On a hand-operated toggle clamp, this piece reaches down and presses the foot of a painted or bare ABS part onto a pin. It must leave no mark.

- Datum: the underside of the clamp's lock nut, on its vertical M4 spindle. The spindle runs 9 mm below the datum.
- With the clamp shut, the foot's top lies 22 mm below the datum. The foot is 12 mm wide along the clamp's arm. Across the arm, its flat top reaches 7 mm from the axis one way and 20 mm the other.
- A bought rubber tip makes the contact: 10 mm across, 5 mm high, M4 stud 6 mm long. Squeezed by 0.5 mm, it gives the 50 N wanted.
- Other parts stand 16 mm from the axis on the clamp's side and 12 mm on the far side. Also on the far side, 13 mm from the axis, a keeper rises to 8.5 mm below the datum.
- The arm swings up about a pin that lies 30 mm from the axis, on the clamp's side, and 3 mm above the datum.
- Opened and shut with every part loaded, indoors.
- 200 a year.

The finger fills the 22 mm between nut and work, less the rubber. It is milled from acetal, which is light on the clamp's arm and kind to ABS if it ever touches.

It is 16 mm square, with corners of 3 mm, and so, when shut, stays 4 mm clear of the nearer neighbour. It is 21 mm high. The tip sits in a recess 3.5 mm deep and stands out 1.5 mm. That makes 22.5 mm, so shutting the clamp squeezes it by the 0.5 mm that gives 50 N.

The recess is 12 mm across for a 10 mm tip, because rubber must bulge sideways to give. A 2 mm wall remains round it. If the clamp is set too low, the acetal rim meets the work and limits the squeeze.

One M4 thread runs right through. The spindle enters 9 mm from above and the stud 6 mm from below, with 2.5 mm left between them.

The lower edge on the side away from the clamp has a bevel of 3 mm at 45°, to pass the keeper when the clamp opens. A square edge there would lie 38 mm out from the arm's pin and 24 mm below it, and so swing at 44.9 mm; the keeper's top edge, 43 mm out and 11.5 mm below, lies at 44.5 mm. They would overlap by 0.4 mm. With the bevel, the finger swings at 43.4 mm and clears the keeper by 1.1 mm. The bevel thins the wall and opens the recess by 1 mm on that side, but the rim that meets the foot lies on the two sides across the arm, and stays. The finger is turned with its bevel away from the clamp before the lock nut is tightened on it.

The part in CadQuery (millimetres):

```python
"""Clamp finger."""

import cadquery as cq

FINGER = 16
FINGER_H = 21
BEVEL = 3
TIP_SEAT = 12
TIP_SINK = 3.5

finger = (
    cq.Workplane("XY")
    .box(FINGER, FINGER, FINGER_H, centered=(True, True, False))
    .translate((0, 0, -FINGER_H))
    .edges("|Z")
    .fillet(3)
)

# away from the clamp, to pass the keeper
bevel = (
    cq.Workplane("XZ")
    .polyline(
        [
            (FINGER / 2 - 2 * BEVEL, -FINGER_H - BEVEL),
            (FINGER / 2 + BEVEL, -FINGER_H - BEVEL),
            (FINGER / 2 + BEVEL, -FINGER_H + 2 * BEVEL),
        ]
    )
    .close()
    .extrude(FINGER, both=True)
)

result = (
    finger.cut(bevel)
    .faces("<Z")
    .workplane(origin=(0, 0, -FINGER_H))
    .cboreHole(4, TIP_SEAT, TIP_SINK)
)
```
